In a robot arm, bought joint actuators 66 mm across have to be held in nylon limb shells, which are too soft for their screws; this part goes between them, and ten are needed a year. From the joint's plane, beyond which the next limb turns, the actuator has five M4 threads round its side at 7.5 mm, 72° apart, of which some joints can use only four; the shell's end face, 76 mm across, starts at 14 mm, with a 69.3 mm bore that runs on to 24.3 mm. A thin removable band of 73.8 mm bore turns over the first 14 mm, so nothing may stand out there; the joint brings up to 34 Nm, and the part stays in its shell for good.

The actuator needs a close metal fit and the shell a joint that spreads load, so I turn a stepped ring from 6061-T6 and bond it into the shell with epoxy.

Its bore is 66.05 mm, which centres the actuator. The back part is 69 mm across and 10 mm long, with 0.15 mm of glue all round. At 34 Nm the glue sees 34,000/(34.5 x 2,170) = 0.45 MPa. A shoulder seats on the shell's end and sets the depth.

The front is 73.4 mm across, 0.2 mm inside the band all round. Its 3.7 mm wall is thick enough to sink countersunk M4 heads below the surface, where the band can pass. With four screws at 33 mm radius, each carries 260 N.

It starts 0.4 mm from the joint's plane, so that it can't rub on the next limb.

The part in CadQuery (millimetres):

```python
"""Small cuff ring."""

import math
import cadquery as cq

CLEAR = {2.5: 2.9, 3: 3.4, 4: 4.5, 5: 5.5, 6: 6.6, 8: 9, 10: 11}  # ISO 273 medium
SINK_D = {3: 6.75, 4: 9}
FIT = 0.05  # play of the actuator in the ring, added to the bore
PRINT_FIT = 0.4
SHELL_T, SEAM, BAND_T, NECK_L = 4, 0.4, 1.1, 14
CUFF_RING_L = 24

# Small actuator
d = 66
cuff_d = d + 2 * SHELL_T + 2
neck_d = cuff_d - 2 * BAND_T - PRINT_FIT
bond_d = d + 3

CUFF_SCREW_Z, SINK_DROP = 7.5, 0.4
ROLL_SCREWS = range(0, 360, 72)


def polar(r, angle):
    return (r * math.cos(math.radians(angle)), r * math.sin(math.radians(angle)))


def countersink(body, angle, screw):
    """For a screw whose head ends a little under the neck's face."""
    plane = cq.Plane(
        origin=(*polar(neck_d / 2 + SINK_DROP, angle), CUFF_SCREW_Z),
        xDir=(0, 0, 1),
        normal=(*polar(1, angle), 0),
    )
    rim = SINK_D[screw] / 2 + 2 * SINK_DROP
    return (
        body.copyWorkplane(cq.Workplane(plane))
        .pushPoints([(0, 0)])
        .cskHole(CLEAR[screw], 2 * rim, 90, depth=5 + 2 * SINK_DROP)
    )


bore = d + FIT
profile = [
    (bore / 2, SEAM),
    (neck_d / 2, SEAM),
    (neck_d / 2, NECK_L),
    (bond_d / 2, NECK_L),
    (bond_d / 2, CUFF_RING_L),
    (bore / 2, CUFF_RING_L),
]
ring = cq.Workplane("XZ").polyline(profile).close().revolve(360, (0, 0), (0, 1))

# Outside corners get a lead-in chamfer
ring = (
    ring.edges("%CIRCLE")
    .filter(lambda e: abs(e.radius() - bond_d / 2) > 1e-3 or abs(e.Center().z - NECK_L) > 1e-3)
    .chamfer(0.4)
)

# Countersunk heads, which the joint's band hides.
for angle in ROLL_SCREWS:
    ring = countersink(ring, angle, 4)

result = ring
```
